A wooden fingertip is built up in layers, and one layer is shared between a moving guide bar at the rear and this filler in front. From the heel of the fingertip, x toward the tip and y toward the pad, the bar turns on a key at x = 10 mm; its end has a 4.5 mm radius, and it swings from 151° to 79° from the x direction, on the pad side. Two flat keys, 4.2 mm along x and 3 mm thick, cross the layer at x = 34 and 42 mm, the layer is 3.5 mm wide, the tip must reach x = 50 mm and bear 3 N at its pad, and the yearly need is 6,000.

The filler must stay out of the bar's sweep and fill what is left. One ply of 3 mm birch plywood, laser-cut, fits the 3.5 mm layer.

The bar's end reaches x = 14.5 mm, so the rear edge starts at 15 mm. When the finger is bent, the bar leans 11° toward the tip on the pad side. The edge therefore slopes away, to about 16 mm at the pad.

Two keys are enough to hold the piece and stop it turning. Their slots are 4.1 mm long, to grip by 0.1 mm, and 3.2 mm across, to clear the key's thickness. They sit 8 mm apart with 3.9 mm of wood between them.

The front is about 10 mm deep and narrows a little toward the end, where the corners have a 2.5 mm radius because they touch people and objects.

The part in CadQuery (millimetres):

```python
"""Long fingertip stub."""

from math import sin, tan
import cadquery as cq

T = 3
PRESS = 0.1  # a joint grips on two cut edges, by this much; the kerf is set on a test strip of each batch of sheet
SLACK = 0.2  # room across the sheet's thickness in every mortise and slot: sheet 0.3 under to 0.2 over size fits
KEY = 4.2
EYE = 4.6
TIP_ARM = 10
LONG_TIP = (50, 34, 42)


def polygon(corners):
    """A closed outline through corners (x, y) or (x, y, radius), starting at a sharp one."""
    outline = cq.Workplane("XY").moveTo(*corners[0])
    for k, corner in enumerate(corners[1:], 1):
        if len(corner) == 2:
            outline = outline.lineTo(*corner)
        else:
            p, r = cq.Vector(*corner[:2]), corner[2]
            a, b = ((cq.Vector(*corners[j % len(corners)][:2]) - p).normalized() for j in (k - 1, k + 1))
            half = a.getAngle(b) / 2
            start, end = p + a * (r / tan(half)), p + b * (r / tan(half))
            middle = p + (a + b).normalized() * (r / sin(half) - r)
            outline = outline.lineTo(start.x, start.y).threePointArc((middle.x, middle.y), (end.x, end.y))
    return outline.close()


length, *outer_keys = LONG_TIP
room = (TIP_ARM + 5, TIP_ARM + 7)  # the filler leaves room for the guide bar

# The heel key is at the origin; the pad faces +y.
blank = (
    polygon([
        (0, -EYE),
        (0.55 * length, -5.6, 60),
        (length, -3.3, 2.5),
        (length, EYE + 0.4, 2.5),
        (0.45 * length, EYE - 0.2, 60),
        (0, EYE),
    ])
    .pushPoints([(x, 0) for x in outer_keys])
    .rect(KEY - PRESS, T + SLACK)
    .extrude(T)
)
bar_room = polygon([(-6, -8), (room[0], -8), (room[0], -1), (room[1], 8), (-6, 8)]).extrude(T)

result = blank.cut(bar_room)
```
